Joins two LC fibre plugs into a pair and lets one finger press both latches. Distances run back from the plugs' tips, heights from their axes.

- Plugs: 4.47 mm square, 6.25 mm apart. Each has side ribs ending at 14.2, 5.47 mm across, and a 5.4 mm square flange from 19.2.
- Latches: above each plug, 2.3 mm wide; the top is 7.1 high from 12 to 13.7. They must be pressed down about 2.7 mm, with at most 30 N from one finger for a pair.
- Port: its mouth is at 13.2. Only the latches' own slots are open above the plugs.
- Neighbouring pairs sit 14 mm apart.
- The part pushes the pair in and pulls it out, and can be removed to swap the plugs.
- Indoors, sometimes damp, flame-retardant.
- 120,000 a year.

The part snaps over the plugs from the latch side: a roof, a middle web and two 0.8 mm arms, with a barb under each lower edge of each plug. It fills the space from 14.3 to 19 mm, so it pushes on the ribs and pulls on the flanges. At 12.4 mm wide it clears the next pair.

The trigger rises from the rear of the roof and reaches forward, 0.5 mm thick, so the post and plate bend together. Its plate ends 1.5 mm behind the port's mouth at rest and comes about level with it when fully pressed. Two fingers, 2.1 mm wide, go on to 12.3 mm and follow the latches into their slots. A ridge locates the fingertip.

It is moulded in flame-retardant PA6, pulled along the plugs' axis, so the barbs need no slides. Snapping on spreads an arm by 0.7 mm: about 4% strain if the roof stays rigid. That is high, and needs a test, as does the trigger in damp air.

The part in CadQuery (millimetres):

```python
"""Duplex clip."""

from math import radians, tan
import cadquery as cq

SIDES = (-1, 1)
PLAY = 0.05
FLOAT = 0.1
LC_FRAME = 4.47
LC_CORNER = 0.4
LC_PITCH = 6.25
LC_CATCH = 8.6
LC_LENGTH, LC_LEAD, LC_TUBE_END, LC_RIB = 19, 0.25, 13.7, 0.5  # height of the barbs' upright tips, where the plugs' latches end and their ribs start, and the ribs' length
LATCH_W = 2.3
EAR_Z = 3.9
TAIL_RISE = 27
PAD_T = 0.6
CLIP_WALL = 0.8
CLIP_BARB = 0.4
TRIGGER_T = 0.5
TRIGGER_R = 0.8
FINGER_Y, FINGER_W, THUMB_Y, THUMB_L, THUMB_H = 12.3, 2.1, 14.7, 1.2, 0.5  # the trigger's plate stays behind a port 13.2 deep
LC_TOP = LC_FRAME / 2
CLIP_Y, CLIP_IN, CLIP_OUT = LC_TUBE_END + LC_RIB + FLOAT, LC_TOP + PLAY, LC_TOP + PLAY + CLIP_WALL
TAIL_Z = EAR_Z + (LC_TUBE_END - LC_CATCH) * tan(radians(TAIL_RISE))
TRIGGER_Z = TAIL_Z + PAD_T + PLAY


x, post, top = LC_PITCH / 2, LC_LENGTH - TRIGGER_T, TRIGGER_Z + TRIGGER_T
web, arm = x - CLIP_IN, x + CLIP_IN

# the trigger rises at the rear and reaches forward to its thumb ridge
trigger_w = LC_PITCH + LATCH_W
trigger = (
    cq.Workplane("YZ", origin=(-trigger_w / 2, 0, 0))
    .polyline([
        (LC_LENGTH, CLIP_IN), (LC_LENGTH, top), (THUMB_Y + THUMB_L, top + PLAY),
        (THUMB_Y + THUMB_H, top + THUMB_H), (THUMB_Y, top + THUMB_H), (THUMB_Y, TRIGGER_Z + PLAY),
        (post, TRIGGER_Z), (post, CLIP_OUT), (THUMB_Y, CLIP_OUT), (THUMB_Y, CLIP_IN),
    ])
    .close()
    .extrude(trigger_w)
)
for corner, radius in (((post, TRIGGER_Z), TRIGGER_R), ((LC_LENGTH, top), TRIGGER_R + TRIGGER_T), ((post, CLIP_OUT), TRIGGER_T)):
    trigger = trigger.edges(cq.selectors.NearestToPointSelector((0, *corner))).fillet(radius)

# roof, middle web and two arms, with a barb under each corner of each plug
half = [
    (web, -CLIP_OUT), (web + CLIP_BARB, -CLIP_IN - LC_LEAD), (web + CLIP_BARB, -CLIP_IN), (web, -CLIP_IN),
    (web, CLIP_IN), (arm, CLIP_IN), (arm, -CLIP_IN),
    (arm - CLIP_BARB, -CLIP_IN), (arm - CLIP_BARB, -CLIP_IN - LC_LEAD), (arm, -CLIP_OUT),
    (x + CLIP_OUT, -CLIP_OUT), (x + CLIP_OUT, CLIP_OUT - LC_CORNER), (x + CLIP_OUT - LC_CORNER, CLIP_OUT),
]
clip = (
    cq.Workplane("XZ", origin=(0, LC_LENGTH, 0))
    .polyline(half + [(-u, v) for u, v in reversed(half)])
    .close()
    .extrude(LC_LENGTH - CLIP_Y)
    .union(trigger)
)

# a finger on each latch, narrow enough to follow it into the port's slot
for side in SIDES:
    finger = (
        cq.Workplane("YZ", origin=(side * x - FINGER_W / 2, 0, 0))
        .polyline([(FINGER_Y, TRIGGER_Z + PLAY), (THUMB_Y, TRIGGER_Z + PLAY), (THUMB_Y, top + THUMB_H), (FINGER_Y, top + PLAY)])
        .close()
        .extrude(FINGER_W)
    )
    clip = clip.union(finger)

result = clip
```
